Core of a 16-channel pipette: sixteen pistons draw air through it from sixteen tips. All channels must hold equal air. 3,000 a year.

Origin: underside, at the rear tip; y forward, z up.
- Pistons Ø1.9 at x = ±10, y = −17 to 11, pitch 4; their ends travel z = 2.1 to 25.5. O-rings 1.9 × 0.7 lie under a retainer at z = 27.05.
- Tips at x = 0, y = 0 to 67.5, pitch 4.5, below a 1.5 mm soft gasket whose top is at z = −0.15. It pushes back with some 700 N.
- Twelve 2.2 mm screws from below: x = ±12.4, y = −15, 1, 19, 37, 54, 71.
- Retainer sockets Ø6.1, roof at z = 22.15, and M2 screws at (0, −15.5), (0, 9.5).
- Rods Ø2.5 at (0, −6), (0, 73.5); pins Ø2.2 at (±4.55, 33.75).
- Two levers, x = ±3.9 to ±6.3, on a Ø2 pin at y = 90, z = 12.25, lifting 13 N.
- Housing: 29.7 wide, y = −20.5 to 77.5, with a gap for the levers.

I mould it in PEI: stiff, accurate and little affected by moisture. A 3.8 mm plate carries two banks of eight cylinders, 5 mm wide.

The Ø2.1 cylinders are 24.5 mm deep. Core pins that long would bend, so they are drilled. The pistons have 0.1 mm of clearance all round in them; the O-rings seal in milled Ø3.05 pockets, squeezed 18%, with a lead-in.

Grooves 0.7 mm wide lead from cylinders to tips. Beads 0.5 mm high beside them press 0.35 mm into the gasket, and the rest of the plate does not, which limits the thrust. Grooves run from 27 to 66.5 mm; the short ones have cross legs and end pads up to 1.9 mm deeper, to equalise the air.

The thrust still tries to splay the banks, so a 1.6 mm web ties them through the rear post. Two Ø6 posts take M2 inserts. A tongue at the front has two lugs for the lever pin.

The part in build123d (millimetres):

```python
"""Cylinder block. Two banks of eight cylinders on the grooved upper plate of the manifold, with a tongue for the levers' pivot.

The plate's underside, the brief's z = 0, lies at z = 31.15 here; x and y are the brief's."""

from math import dist, pi, radians, tan
from build123d import *

WALL = 1.6
DRAFT = 0.6  # degrees, on ribs, bosses and pockets
PLAY = 0.2
HARD_PILOT_D = 1.9  # in PEI and filled nylon
CHANNELS, PITCH = 16, 4.5
FITTINGS = [(0, i * PITCH) for i in range(CHANNELS)]
ROW_MID = (CHANNELS - 1) * PITCH / 2
PLATE_HALF, PLATE_Y, PLATE_T, MANIFOLD_Z = 14.8, (-20.5, 77.5), 2.5, 27
BLOCK_T = 3.8
GASKET_T = 1.5
GASKET_SQUEEZE = 0.35
BEAD_W = 0.4
BEAD_H = 0.5
GASKET_GAP = GASKET_T - GASKET_SQUEEZE + BEAD_H
PORT_D, PORT_PAD_D = 0.7, 1.8
SEAT_Z = MANIFOLD_Z + PLATE_T
BLOCK_Z = SEAT_Z + GASKET_GAP
BLOCK_TOP, BANK_TOP = BLOCK_Z + BLOCK_T, 58.2
AXIS_Y, BANK_X, BORE_PITCH, BORE_D, BORE_FLOOR = -3, 10, 4, 2.1, 32.9
CYLINDERS = [(side * BANK_X, AXIS_Y + (k - 3.5) * BORE_PITCH) for k in range(CHANNELS // 2) for side in (1, -1)]
GROOVE_W, GROOVE_DEPTH, LANE_PITCH = 0.7, 1, 1.1
MANIFOLD_SCREWS = [(side * 12.4, y) for side in (1, -1) for y in (-15, 1, 19, 37, 54, 71)]
SEAL_POCKET_D = 3.05
SEAL_POCKET = 0.8
SEAL_LEAD_IN = 0.15
INSERT_D, INSERT_SEAT, SCREW_BOSS = 3, 4.5, 1.7
BANK = (5, 33)
RETAINER_T = 1.5
GUIDES = [(0, AXIS_Y - 12.5), (0, AXIS_Y + 12.5)]
BUSH = 12
BUSH_BOSS = 9
RETAINER_SEAT = 2
BUSH_WELL_Z = BANK_TOP + RETAINER_T - (BUSH - BUSH_BOSS) - PLAY  # the bushes dip into wells of the retainer
GUIDE_Z = BUSH_WELL_Z - RETAINER_SEAT
POST_D, POST_TOP, POST_SKIRT = 6, GUIDE_Z - 1.2, 2
WEB_TOP = POST_TOP - POST_SKIRT - 0.5
RODS = [(0, -6), (0, 2 * ROW_MID + 6)]
ROD_GUIDE_D = 2.6
PUSHERS = [(4.55, ROW_MID), (-4.55, ROW_MID)]
PUSHER_HOLE_D = 2.7
LEVER_X = 3.9
LEVER_T = 2.4
PIVOT_D = 2
PIVOT_Y = 90
PIVOT_Z = 43.4
TONGUE_Z = BLOCK_Z + 2


def block(x, y, z):
    """A box between three pairs of coordinates."""
    return Solid.make_box(x[1] - x[0], y[1] - y[0], z[1] - z[0], Plane((x[0], y[0], z[0])))


def about(middle, size):
    return middle - size / 2, middle + size / 2


def pillar(x, y, z):
    """An upright bar or slot that narrows from z[0] to z[1]."""
    with BuildPart() as bar:
        with BuildSketch(Plane.XY.offset(z[0])), Locations((sum(x) / 2, sum(y) / 2)):
            Rectangle(x[1] - x[0], y[1] - y[0])
        extrude(amount=z[1] - z[0], taper=DRAFT)
    return bar.part


def mirror_x(shape):
    return shape.mirror(Plane.YZ)


def post(start, d, length, way=(0, 0, 1), draft=-DRAFT):
    """A round post or hole that narrows along its way (widens, with a positive draft)."""
    at = Plane(start, z_dir=way)
    return Solid.make_cone(d / 2, d / 2 + length * tan(radians(draft)), length, at) if draft else Solid.make_cylinder(d / 2, length, at)


def turned(*profile):
    """A solid of revolution about z from (radius, z) corners."""
    with BuildPart() as part:
        with BuildSketch(Plane.XZ):
            Polygon(*profile, align=None)
        revolve(axis=Axis.Z)
    return part.part


def groove_path(channel):
    """From a cylinder across to its lane, along the lane, and in to its fitting."""
    (x, y), (_, end) = CYLINDERS[channel], FITTINGS[channel]
    lane = x * (1 - LANE_PITCH * (CHANNELS // 2 - 1 - channel // 2) / BANK_X)
    return list(dict.fromkeys([(x, y), (lane, y), (lane, end), (0, end)]))


def groove_plan(rim=0.0):
    """All the grooves with the pads over their fittings, widened by rim."""
    width = GROOVE_W + 2 * rim
    with BuildSketch() as plan:
        for path in map(groove_path, range(CHANNELS)):
            for a, b in zip(path, path[1:]):
                with Locations(((a[0] + b[0]) / 2, (a[1] + b[1]) / 2)):
                    Rectangle(abs(b[0] - a[0]) + width, abs(b[1] - a[1]) + width)
        with Locations(*FITTINGS):
            Circle(PORT_PAD_D / 2 + rim)
    return plan.sketch


def air_chambers():
    """The cross legs and the pad of a short groove are deepened, so that each channel holds the air of the longest."""
    paths, roof = [groove_path(c) for c in range(CHANNELS)], BLOCK_Z - BEAD_H + GROOVE_DEPTH
    length = lambda path: sum(map(dist, path, path[1:]))
    area, rooms = BANK_X * GROOVE_W + pi / 4 * PORT_PAD_D ** 2, []
    for path in paths[:-1]:
        depth = round((length(paths[-1]) - length(path)) * GROOVE_W * (GROOVE_DEPTH - GASKET_SQUEEZE) / area, 1)
        rooms += [pillar(about((a[0] + b[0]) / 2, abs(b[0] - a[0]) + GROOVE_W), about(a[1], GROOVE_W), (roof, roof + depth)) for a, b in zip(path, path[1:]) if a[1] == b[1]]
        rooms.append(post((*path[-1], roof), PORT_PAD_D, depth))
    return rooms


def manifold_outline(half=PLATE_HALF, short=0.0, corner=3):
    with BuildSketch() as outline, Locations((0, sum(PLATE_Y) / 2)):
        RectangleRounded(2 * half, PLATE_Y[1] - PLATE_Y[0] - 2 * short, corner)
    return outline.sketch


port, bore, gland_r, floor = PORT_D / 2, BORE_D / 2, SEAL_POCKET_D / 2, BANK_TOP - SEAL_POCKET
lug = pillar((LEVER_X - 1.6, LEVER_X - 0.1), (PLATE_Y[1] - 6, PIVOT_Y + 3), (TONGUE_Z, PIVOT_Z + 3))
lug = lug.split(Plane((0, PIVOT_Y - 3, PIVOT_Z + 3), z_dir=(0, -0.6, 1)), Keep.BOTTOM)
with BuildPart() as body:
    extrude(Pos(0, 0, BLOCK_Z) * manifold_outline(), BLOCK_T, taper=DRAFT)
    extrude(Pos(0, 0, BLOCK_Z) * groove_plan(BEAD_W), -BEAD_H)
    with BuildSketch(Plane.XY.offset(BANK_TOP)):
        with Locations((BANK_X, AXIS_Y), (-BANK_X, AXIS_Y)):
            SlotOverall(BANK[1], BANK[0], rotation=90)
    extrude(amount=BLOCK_TOP - BANK_TOP, taper=-DRAFT)
    add([post((*p, POST_TOP), POST_D, POST_TOP - BLOCK_TOP, (0, 0, -1), DRAFT) for p in GUIDES])
    add(pillar(about(0, 2 * BANK_X), about(GUIDES[0][1], WALL), (BLOCK_TOP, WEB_TOP)))  # a web keeps the gasket's thrust from splaying the banks
    add([post((*p, BLOCK_TOP), 4.4, SCREW_BOSS) for p in MANIFOLD_SCREWS])
    add([block(about(0, 2 * (LEVER_X + LEVER_T)), (PLATE_Y[1] - 1, PIVOT_Y + 4), (BLOCK_Z, TONGUE_Z)), lug, mirror_x(lug)])
    add(post((-5, PIVOT_Y, PIVOT_Z), PIVOT_D + 0.1, 10, (1, 0, 0), 0), mode=Mode.SUBTRACT)
    with Locations(*CYLINDERS):
        add(turned((0, BLOCK_Z), (port, BLOCK_Z), (port, BORE_FLOOR - 0.25), (bore, BORE_FLOOR), (bore, floor), (gland_r, floor), (gland_r, BANK_TOP - SEAL_LEAD_IN),
                   (gland_r + SEAL_LEAD_IN, BANK_TOP), (0, BANK_TOP)), mode=Mode.SUBTRACT)
    extrude(Pos(0, 0, BLOCK_Z - BEAD_H) * groove_plan(), GROOVE_DEPTH, mode=Mode.SUBTRACT)
    add(air_chambers(), mode=Mode.SUBTRACT)
    add([post((*p, POST_TOP), d, depth, (0, 0, -1), lean) for p in GUIDES
         for d, depth, lean in ((INSERT_D, INSERT_SEAT, 0), (INSERT_D - 0.2, POST_TOP - BLOCK_TOP - 2, -DRAFT))], mode=Mode.SUBTRACT)
    add([post((*p, BLOCK_Z), d, BLOCK_T, draft=0) for places, d in ((RODS, ROD_GUIDE_D), (PUSHERS, PUSHER_HOLE_D)) for p in places], mode=Mode.SUBTRACT)
    add([post((*p, BLOCK_Z), HARD_PILOT_D + 0.05, BLOCK_T + SCREW_BOSS + 0.5) for p in MANIFOLD_SCREWS], mode=Mode.SUBTRACT)

result = body.part
```
